To level a sliding window, a pair of cable pulleys is shifted along a slot in an upright 2 mm stainless plate and clamped there by two M6 screws, 56 mm apart, which are turned from the front. This part receives both screws behind the plate, where no spanner should be needed: the slot is 6.6 mm high and 124 mm long, the plate ends 18 mm above the slot's middle, the roof lies 35 mm below it, and the screws reach 10.6 mm out of the plate's back, with 31 mm free behind it. Should one cable break, the clamped pair must not slide under pulls of 92 N sideways and 92 N down; the part stays indoors among solvent vapours, and 30 are made a year.

Two loose nuts would each need holding. One bar with both threads can't turn, because each screw stops it from swinging round the other, so a single key at the front is enough.

The bar is 80 x 20 mm, laser-cut from 8 mm stainless 304, then drilled and tapped M6 at 28 mm either side of its middle. The thickness gives 1.3 screw diameters of thread, and the screws, at 10.6 mm, pass right through it.

The height of 20 mm leaves 6.7 mm bearing on the plate above and below the slot. The bar also stays 8 mm below the plate's upper edge.

Sliding is resisted on both faces of the slotted plate. With a friction of 0.15, holding 92 x √2 = 130 N takes 130/(2 x 0.15) = 433 N of clamping, or about 220 N a screw, which an M6 gives with a light turn of the key.

CAD program (build123d, mm):

```python
"""Clamp plate."""

from build123d import *

PULLEY_R = 25
CLAMP_PLATE_T = 8
DROP_PULLEY_X = PULLEY_R + 3
ON_BASE = (Align.CENTER, Align.CENTER, Align.MIN)


def holes(points, d, z0, z1):
    with Locations(*[(x, y, z0) for x, y in points]):
        Cylinder(d / 2, z1 - z0, align=ON_BASE, mode=Mode.SUBTRACT)


def pad(w, h, z0, z1, points=((0, 0),), r=0, mode=Mode.ADD):
    with BuildSketch(Plane.XY.offset(z0)) as outline:
        with Locations(*points):
            RectangleRounded(w, h, r) if r else Rectangle(w, h)
    extrude(outline.sketch, z1 - z0, mode=mode)


with BuildPart() as p:
    pad(80, 20, 0, CLAMP_PLATE_T, r=3)
    holes([(-DROP_PULLEY_X, 0), (DROP_PULLEY_X, 0)], 6, 0, CLAMP_PLATE_T)  # M6

result = p.part
```
